Operators read the markings of a remote controlled mower from above, off a flat plate on its rear lid.

- The lid's flat top is about 199 mm long and 625 mm wide.
- Four M3 threaded nuts are set flush in it, in a rectangle of 106 mm along the machine by 274 mm across. The rectangle's centre is 125 mm behind the lid's front edge.
- The plate lies flat on the lid and carries no load beyond a hand or a brush.
- It must stay legible through rain, road salt, sun and pressure washing, and be replaceable without taking the lid off.
- No corner may catch a sleeve; 300 are needed a year.

Nothing loads this plate, so weather decides the material. Aluminium 5052 doesn't rust where a brush or stone scratches its paint. At 1.5 mm it lies flat under four screws and weighs about 0.14 kg.

It is laser-cut, powder-coated and then engraved, with no bends. The outline is 122 x 290 mm, which puts each hole 8 mm from the edges, enough metal round an M3 head. It stays well inside the lid's flat top. The holes are 3.4 mm, so they take up small errors in the nuts' places. Corners have a 6 mm radius so that they don't catch. The screws come out from above, so a new plate can be fitted with the lid in place.

A blank plate would miss its main need: there would be nothing to read. So the mower's name and three warnings are engraved after coating, through the paint and 0.3 mm into the metal. Bare aluminium shows bright against the dark blue paint, and a brush or pressure washer can't take the letters off. Letters at least 6 mm high can be read from 1.2 m, about where a standing operator's eyes are. The warnings' capitals are about 7 mm high and the name's about 10 mm. They are read from behind the machine, and stay clear of the screws.

A band 30 mm deep below the warnings is free for the maker's name and address, the serial number and the year. The brief doesn't give these, so the lead engineer must supply them before plates are made. They are engraved in the same way.

The model, in build123d:

```python
"""Lid plate. x points forward, and the lid's front edge is at x = -197; y = 0 is the machine's middle, and z = 0 the lid's flat top."""

from build123d import *

SKIN = 1.5
CLEAR = {3: 3.4, 4: 4.5, 6: 6.6, 8: 9, 10: 11, 12: 13, 16: 17}  # clearance holes
LID_PLATE_X, LID_PLATE = -322, (122, 290)
ENGRAVED = 0.3  # into the metal, after coating
MARKINGS = [  # how far ahead of the plate's middle, font size (capitals are about 0.7 of it), text; the maker's details go below
    (36, 14, "REMOTE CONTROLLED MOWER"),
    (17, 10, "KEEP CLEAR OF KNIVES AND TRACKS"),
    (3, 10, "KNIVES THROW STONES: KEEP PEOPLE AWAY"),
    (-11, 10, "SWITCH OFF AND WAIT BEFORE REACHING IN"),
]
SIDES = (-1, 1)  # right, left


def corners(half_x, half_y, centre=(0, 0)):
    return [(centre[0] + i * half_x, centre[1] + j * half_y) for i in SIDES for j in SIDES]


def holes(spots, diameter):
    """Round holes in the sketch that is being drawn."""
    with Locations(*spots):
        Circle(diameter / 2, mode=Mode.SUBTRACT)


LID_PLATE_HOLES = corners(LID_PLATE[0] / 2 - 8, LID_PLATE[1] / 2 - 8, (LID_PLATE_X, 0))

with BuildPart() as piece:
    with BuildSketch():
        with Locations((LID_PLATE_X, 0)):
            RectangleRounded(*LID_PLATE, 6)
        holes(LID_PLATE_HOLES, CLEAR[3])
    extrude(amount=SKIN)
    with BuildSketch(Plane.XY.offset(SKIN)):  # read from behind the machine
        for ahead, size, line in MARKINGS:
            with Locations((LID_PLATE_X + ahead, 0)):
                Text(line, size, rotation=-90)
    extrude(amount=-ENGRAVED, mode=Mode.SUBTRACT)

result = piece.part
```
